A reading lamp needs a metal shade that throws light down and hides the bulb from a seated reader, 2,000 a year, polished nickel outside, for dry rooms. It hangs on a horizontal conical neck, 24 mm across at its small end and opening 13.5 degrees each side, up to 103 mm long, whose mouth will be cut to the shade's surface and brazed on. Along the neck's axis from that small end, a 34 mm lampholder reaches to 78 mm and a 60 W bulb, 60 mm across and 110 mm long, lies from 53 to 163 mm with its widest point at 133 mm; the switch knob, 12 mm across, hangs straight down from the neck 32 mm from the small end, to 58 mm below the axis; nothing else limits the room, but the shade should stay light, since it hangs at the end of long arms.

A bulb lying on its side fits under a half dome, and a dome can be spun from one disc. I use brass C260, 0.8 mm thick to keep it light.

The outside radius is 99.5 mm, with the dome's centre 52 mm below the bulb's axis and 146 mm from the neck's small end. The widest part of the glass then clears the metal by 15 mm, and the rim, 43.5 mm below the axis, hides the bulb with 13.5 mm to spare.

The edge is rolled into a bead, 4.8 mm high and 210 mm across. It stiffens the thin rim and turns the cut edge inward. That edge still stands 205.2 mm across, wider than the dome's 197.4 mm inside, so with the bead rolled last, the shade comes off a solid mandrel. The bead's near side lies 41 mm from the neck's small end, 3 mm beyond the switch knob.

A 48 mm hole, 33 degrees above the rim's plane, lets the holder through at its slant and stays covered by the neck's mouth. The inside is painted silver to reflect the light.

The model, in CadQuery:

```python
"""Shade. Origin at the dome's centre, z up; the neck's small end lies at x = 146, z = 52."""

import math

import cadquery as cq

SHEET = 0.8  # sheet thickness
BEND_R = 2
DOME_R = 99.5
RIM_D, RIM_Z, RIM_H = 210, 8.5, 4.8
PORT_D = 48
PORT_ANGLE = 33

INNER_R = DOME_R - SHEET
RIM_TOP = RIM_Z + RIM_H
BEAD_X, BEAD_Z = (RIM_D - RIM_H) / 2, RIM_Z + RIM_H / 2

# centre of the bend between dome and bead
BEND_Z = RIM_TOP + BEND_R
BEND_X = math.sqrt((DOME_R + BEND_R) ** 2 - BEND_Z**2)
BEND_ANGLE = math.degrees(math.atan2(BEND_Z, BEND_X))


def polar(radius, angle):
    return (radius * math.cos(math.radians(angle)), radius * math.sin(math.radians(angle)))


# Half the dome with its bead, which rolls the cut edge inward
dome_mid = (BEND_ANGLE + 90) / 2
shade = (
    cq.Workplane("XZ")
    .moveTo(0, DOME_R)
    .threePointArc(polar(DOME_R, dome_mid), polar(DOME_R, BEND_ANGLE))
    .tangentArcPoint((BEND_X, RIM_TOP), relative=False)
    .lineTo(BEAD_X, RIM_TOP)
    .threePointArc((RIM_D / 2, BEAD_Z), (BEAD_X, RIM_Z))
    .lineTo(BEAD_X, RIM_Z + SHEET)
    .threePointArc((RIM_D / 2 - SHEET, BEAD_Z), (BEAD_X, RIM_TOP - SHEET))
    .lineTo(BEND_X, RIM_TOP - SHEET)
    .tangentArcPoint(polar(INNER_R, BEND_ANGLE), relative=False)
    .threePointArc(polar(INNER_R, dome_mid), (0, INNER_R))
    .close()
    .revolve(360, (0, 0, 0), (0, 1, 0))
)

port_x, port_z = polar(1, PORT_ANGLE)
port = (
    cq.Workplane(cq.Plane(origin=(0, 0, 0), xDir=(0, 1, 0), normal=(port_x, 0, port_z)))
    .circle(PORT_D / 2)
    .extrude(RIM_D)
)

result = shade.cut(port)
```
